Cardboard scraps and dust fall on a telescopic column all day. Where the moving stage leaves the standing one, a cover has to keep them off the sliding pads below.

The moving stage is a 116 mm square with its corners cut back 10 mm along each side. It is anodised aluminium and must not be scratched. It travels 500 mm at 75 mm/s and has no play in its guide.

The standing stage is a 136 mm square with 9 mm corner cuts. Four M8 screws on a 118 mm square hold the cover on its end. Each passes through a steel sleeve 11 mm across and 6 mm long, which takes the clamping force.

The cover should find its own place round the moving stage. It carries no load. Quantity is 1,000 a year.

If the cover ever touches the moving stage, it must be the softer of the two and slide well, so it is acetal. The opening follows the stage's eight-sided outline with 0.5 mm clear on each face and 0.7 mm at the corner cuts. That strips off scraps without drag, though fine dust can still pass.

A plain 5.7 mm plate is stiff enough with no load on it. Its outside is 140 mm square, so it covers the whole end of the standing stage.

The screw holes are 11.3 mm for 11 mm sleeves. The steel takes the clamping force, so that the plate can shift 0.15 mm each way to centre itself. A plate as thick as the sleeves would not assure that: at 6 mm, with ±0.1 mm on each, it can stand 0.2 mm proud and be clamped by the screw heads. So the plate is 5.7 ±0.1 mm, faced in the same setting as the outline, which leaves it at least 0.1 mm free under the heads. About 2 mm of plastic remains between each hole and the opening.

The shape is one outline through a flat sheet, so it is milled in one setting. Corner radii of 2 mm let a 4 mm cutter do it all. No mould is needed for 1,000 a year.

The part in CadQuery (millimetres):

```python
"""Wiper."""

import math
import cadquery as cq

INNER = 116
INNER_CORNER = 10
OUTER_CORNER = 9
OUTER_PORTS = 118
WIPER = 140
WIPER_T = 5.7  # within 0.1; thinner than the 6 mm sleeves, so that the screw heads leave it free to shift
WIPER_SLEEVE = 11


def sin(degrees):
    return math.sin(math.radians(degrees))


def cos(degrees):
    return math.cos(math.radians(degrees))


def square(side):
    return [(x * side / 2, y * side / 2) for x, y in ((1, 1), (-1, 1), (-1, -1), (1, -1))]


def rotated(points, angle):
    return [(x * cos(angle) - y * sin(angle), x * sin(angle) + y * cos(angle)) for x, y in points]


def octagon(side, corner):
    return [p for k in range(4) for p in rotated([(side / 2, corner - side / 2), (side / 2, side / 2 - corner)], 90 * k)]


result = (
    cq.Workplane("XY")
    .polyline(octagon(WIPER, OUTER_CORNER)).close()
    .polyline(octagon(INNER + 1, INNER_CORNER)).close()
    .extrude(WIPER_T)
    .edges("|Z").fillet(2)
    .faces(">Z").workplane(origin=(0, 0, WIPER_T))
    .pushPoints(square(OUTER_PORTS))
    .hole(WIPER_SLEEVE + 2 * 0.15)
)
```
